- Closes a wiring bay in the underside of a moving stage frame and carries the loose leads in it. There is a left and a right bay, so 80 covers are needed a year.
- Datum: x from the bay's centre line, y from the stage's middle, z up from the frame's underside.
- Bay: 72 mm wide, y = -92 to 77. A 14 mm lead duct continues beyond both ends, centred 4 mm off the centre line toward the stage's middle.
- Recess for the cover: 77 mm wide, y = -156.5 to 122.5, 3.5 mm deep, corners of 8.5 mm radius.
- A fixed plate lies 1 mm below the frame, which travels 154 mm over it. Nothing may hang down and rub.
- Two M5 screws with 8.5 mm heads are dropped and tightened through each bay from above, at y = ±68 and x = +23 (right bay) or -23 (left bay).
- Load: only the leads' weight. Dry laboratory, 10 to 35 °C.

The cover only has to keep leads off the plate below, so a flat sheet does. I laser-cut it from 1.5 mm 5052 aluminium and anodise it black; that needs no tooling for 80 a year.

It measures 76 x 278 mm, 0.5 mm inside the recess all round, and so covers the bay and most of the duct. In the 3.5 mm recess it leaves 2 mm for the M3 button heads, which are 1.65 mm high. With a 2 mm sheet they would stand out of the frame.

The four 3.4 mm screw holes lie at x = ±26, y = -104 and 88. There the frame is solid, beyond the bay's ends and beside the duct.

Holes of 10 mm let the 8.5 mm heads of the stage's screws through. Each bay needs two, but I cut four, at x = ±23 and y = ±68. One part then fits left and right, and the fitters cannot mix them up.

The model, in FreeCAD:

```python
"""Bay cover. It carries the leads, clear of the fixed plate below.

z = 0 is the cover's own underside, which lies 2 mm above the frame's.
"""

import math

import FreeCAD as App
import Part
from FreeCAD import Vector

FAR = 400  # a cut that runs right through
CLEARANCE = {2: 2.4, 2.5: 2.9, 3: 3.4, 4: 4.5, 5: 5.5, 6: 6.6, 8: 9}
COUNTERBORE = {2: 4.4, 2.5: 5, 3: 6, 4: 8, 5: 10, 6: 11, 8: 14.5}
BAY_X = 82
BAY_COVER_W = 76
BAY_COVER_Y = (-156, 122)
BAY_COVER_T = 1.5
BAY_COVER_HOLES = [(x, y) for x in (-26, 26) for y in (-104, 88)]
STAGE_BOLTS = [(x, y) for x in (-105, 105) for y in (-68, 68)]  # reached from above, through the centred stage


def size(span):
    return span[1] - span[0]


def bore(shape, d, *places):
    return shape.cut([Part.makeCylinder(d / 2, 2 * FAR, Vector(x, y, -FAR)) for x, y in places])


cover = Part.makeBox(BAY_COVER_W, size(BAY_COVER_Y), BAY_COVER_T, Vector(-BAY_COVER_W / 2, BAY_COVER_Y[0], 0))
corners = [e for e in cover.Edges if abs(e.Vertexes[0].Z - e.Vertexes[1].Z) > BAY_COVER_T / 2]
cover = cover.makeFillet(8, corners)
cover = bore(cover, CLEARANCE[3], *BAY_COVER_HOLES)
cover = bore(cover, COUNTERBORE[5], *[(x - math.copysign(BAY_X, x), y) for x, y in STAGE_BOLTS])

result = cover
Part.show(result)
```
